- Closes the battery opening in a walking robot's floor and carries the battery in and out.
- Datum: centre of the opening, y along the robot, millimetres.
- Opening: 73 × 141. M3 threads in the floor: (±42.5, ±46).
- Battery: 67 × 111, 300 g, lying on foam. Two holders at its ends have M3 threads at (±11, ±64), and their screws come from below.
- Screw heads, 4 across, stand under the floor: the nearest at (±53, ±7.5) and (±36.2, ±77.6).
- Load: the battery's weight, and knocks in handling.
- It is opened with a screwdriver whenever the battery is changed; 600 a year.

A flat plate does the job: 2 mm aluminium, laser-cut and powder-coated. The battery hangs on it with only 0.3 × 9.81 = 3 N.

The outline sits between the opening and the screw heads. At 149 mm long it overlaps the opening by 4 mm at each end and stays 1.1 mm clear of the heads beyond. It is 112 mm wide, which takes in the four floor screws with room to spare. The heads at x = ±53 would then lie under it, so each long side has a notch, 24 mm long, that cuts back to x = ±49 and leaves 2 mm.

All eight holes are 3.4 mm, plain clearance for M3. The four outer ones hold the cover to the floor and the four inner ones hold the battery's holders. With the outer screws out, cover and battery come down as one unit.

CAD program (CadQuery, mm):

```python
"""Battery cover."""

import cadquery as cq

THICK = 2
CORNER = 1.5  # radius of the notches' inner corners
M3_CLEAR = 3.4
WINDOW_R = 4
PACK_L = 111
CLIP_SCREWS = [(x, 8.5) for x in (11, -11)]  # from the pack's end
COVER_W = 112
COVER_L = 149
COVER_NOTCH = (49, 12)
COVER_SCREWS = [(x, y) for x in (42.5, -42.5) for y in (46, -46)]

# room for the screw heads at x = ±53
notches = (
    cq.Workplane("XY")
    .rarray(COVER_W, 1, 2, 1)
    .rect(COVER_W - 2 * COVER_NOTCH[0], 2 * COVER_NOTCH[1])
    .extrude(THICK)
    .edges("|Z")
    .fillet(CORNER)
)

cover = (
    cq.Workplane("XY")
    .rect(COVER_W, COVER_L)
    .extrude(THICK)
    .edges("|Z")
    .fillet(WINDOW_R)
    .cut(notches)
    .faces(">Z")
    .workplane(origin=(0, 0, THICK))
    .pushPoints(COVER_SCREWS + [(x, end * (PACK_L / 2 + y)) for x, y in CLIP_SCREWS for end in (1, -1)])
    .hole(M3_CLEAR)
)

result = cover
```
